- Guides one end of a clamp beam that moves 30 mm down onto glass and back. It must hold the beam crosswise, yet let it tilt a little and shift endwise.
- It sits on the beam's end plate: flat steel, 80 mm wide. It runs in a fixed groove 20.3 mm wide, 14 mm deep and 65 mm high.
- Datum: the groove's mid-height. With the beam raised, the end plate reaches from -35 to +164 mm.
- The end plate's face stands 5 mm from the face with the groove.
- Load: 1,750 N crosswise with the clamp closed, half of the force that pulls the glass apart. It acts at the glass, up to 60 mm below the datum.
- The groove is greased; glass dust is about.
- 40 a year.

This is a key that slides, so it wants two parallel, smooth sides and little else. Bright drawn 20 x 15 flat has them as delivered. I saw off 100 mm and weld it upright to the end plate. Its sides are masked during painting and then oiled.

In the 20.3 mm groove it has 0.15 mm of play on each side. It stands 15 mm proud: 5 mm crosses the gap and 10 mm enters the groove, which leaves 4 mm at the bottom for endwise float and tilt.

Centred 20 mm above the datum when raised, it covers all but the lowest 2.5 mm of the groove, and the full 65 mm when closed. The pull then presses on 65 x 10 mm, or 2.7 MPa on average. But it acts up to 60 mm below the datum, so it tips the beam as well. If the groove alone has to stop that, and bears on 10 mm at each end, its lower end takes 1,750 x 87.5 / 55 = 2,780 N, or 28 MPa. Steel and aluminium carry that at rest, and with the clamp closed the tongue doesn't slide.

The model, in build123d:

```python
"""Clamp tongue, drawn lying down.

x runs up the end plate from the tongue's middle, which is 20 above the groove's mid-height when raised.
y runs across the groove, and z points into it.
"""

from build123d import *

def flat(w, h):
    return {"type": "rect", "w": w, "h": h}


CLAMP_TONGUE = flat(20, 15)
CLAMP_TONGUE_LENGTH = 100
SECTION_PLANES = {"X": Plane.YZ, "Y": Plane.ZX, "Z": Plane.XY}


def stock(section, axis, start, end):
    """Extrudes a stock section along an axis."""
    kind, wall = section["type"], section.get("wall")
    with BuildSketch(SECTION_PLANES[axis].offset(start)) as outline:
        if kind in ("round", "tube"):
            Circle(section["d"] / 2)
            if wall:
                Circle(section["d"] / 2 - wall, mode=Mode.SUBTRACT)
        elif kind == "rect":
            Rectangle(section["w"], section["h"])
        elif kind == "box":
            RectangleRounded(section["w"], section["h"], section["r"])
            RectangleRounded(section["w"] - 2 * wall, section["h"] - 2 * wall, section["r"] - wall, mode=Mode.SUBTRACT)
        elif kind == "channel":
            Rectangle(section["w"], section["h"], align=(Align.CENTER, Align.MIN))
            with Locations((0, wall)):
                Rectangle(section["w"] - 2 * wall, section["h"], align=(Align.CENTER, Align.MIN), mode=Mode.SUBTRACT)
        else:
            Rectangle(section["w"], section["h"], align=Align.MIN)
            with Locations((wall, wall)):
                Rectangle(section["w"], section["h"], align=Align.MIN, mode=Mode.SUBTRACT)
    extrude(outline.sketch, amount=end - start)


def about(size, centre=0):
    return centre - size / 2, centre + size / 2


with BuildPart() as tongue:
    stock(CLAMP_TONGUE, "X", *about(CLAMP_TONGUE_LENGTH))

result = tongue.part
```
